The floor of a small underwater ROV spans the 354 mm between two side plates, carries 2.5 kg of ballast and a 0.5 kg instrument, and should not itself weigh anything in fresh water. Measured from the vehicle's centre (x forward, y sideways), it bolts with M5 to side brackets at x = 88, 62, -102 and -128, y = ±165, to ballast at x = 88, 52, -54 and -90, y = 100 and -68, and to a stern plate at x = -135, y = ±58. Two vertical thrusters above it, at x = 0, y = ±120, blow 78 mm jets through it, and a 4 mm hex key must reach clamp screws above it from below, at x = 110 and -112, y = ±71.5; two plates are needed a year.

HDPE is lighter than water and does not corrode, and a flat plate with holes is quick to rout from sheet. I make it 10 mm thick and 245 mm long, from x = -145 to x = 100. The front edge stops 10 mm short of the forward clamp screws, so a key passes ahead of it. The after screws get 12 mm holes.

Under each thruster the plate becomes a grille of five slots, 15 x 84 mm on a 17 mm pitch. It covers the 78 mm jet and leaves 15/17, or 88 %, open. The bars between are only 2 mm wide, but they stand 10 mm deep along the flow, which keeps them stiff against the jet. The slots' 3.5 mm corners suit a 6 mm cutter. Fixing holes are 5.5 mm for M5. Four 40 mm holes lie near the corners.

The part in CadQuery (millimetres):

```python
"""Bottom plate."""

import cadquery as cq

HALF = 177  # from the centre line to the inner face of a side plate
M5_CLEAR = 5.5
DECK_R = 6
BOTTOM_AFT = -145
BOTTOM_FORE = 100
BOTTOM_T = 10
GRILLE_SLOTS, GRILLE_PITCH, GRILLE_W, GRILLE_L, GRILLE_R = 5, 17, 15, 84, 3.5  # passes the jets of the lift thrusters, 88 % open
HAND_HOLES, HAND_HOLE_D = [(x, b * 128) for x in (-92, 70) for b in (1, -1)], 40
DRIVER_HOLE_D = 12  # under the screws of the housing's after clamp
LEG_Y = 58
LEG_LAP = 20
ANGLE_HOLE = 12
ANGLE_PITCH = 26
BOTTOM_ANGLE_X = (75, -115)
BALLAST_Y = 16
BALLAST_X = (70, -72)
BALLAST_PITCH = 36
SEAT_PITCH = 168
SEATS = [(x, BALLAST_Y + b * SEAT_PITCH / 2) for x in BALLAST_X for b in (1, -1)]
LIFT_Y = 120
CLAMP_X = (110, -112)
CLAMP_SCREW_Y = 71.5
LEG_HOLES = [(BOTTOM_AFT + LEG_LAP / 2, b * LEG_Y) for b in (1, -1)]
BALLAST_SCREWS = [(x + a * BALLAST_PITCH / 2, y) for x, y in SEATS for a in (1, -1)]


def angle_holes(stations):
    return [(x + a * ANGLE_PITCH / 2, b * (HALF - ANGLE_HOLE)) for b in (1, -1) for x in stations for a in (1, -1)]


grille = (
    cq.Workplane("XY")
    .rarray(GRILLE_PITCH, 2 * LIFT_Y, GRILLE_SLOTS, 2)
    .rect(GRILLE_W, GRILLE_L)
    .extrude(BOTTOM_T)
    .edges("|Z")
    .fillet(GRILLE_R)
)

plate = (
    cq.Workplane("XY")
    .moveTo((BOTTOM_AFT + BOTTOM_FORE) / 2, 0)
    .rect(BOTTOM_FORE - BOTTOM_AFT, 2 * HALF)
    .extrude(BOTTOM_T)
    .edges("|Z")
    .fillet(DECK_R)
    .cut(grille)
    .pushPoints(HAND_HOLES)
    .circle(HAND_HOLE_D / 2)
    .cutBlind(BOTTOM_T)
    .pushPoints([(CLAMP_X[1], b * CLAMP_SCREW_Y) for b in (1, -1)])
    .circle(DRIVER_HOLE_D / 2)
    .cutBlind(BOTTOM_T)
    .pushPoints(angle_holes(BOTTOM_ANGLE_X) + BALLAST_SCREWS + LEG_HOLES)
    .circle(M5_CLEAR / 2)
    .cutBlind(BOTTOM_T)
)

result = plate
```
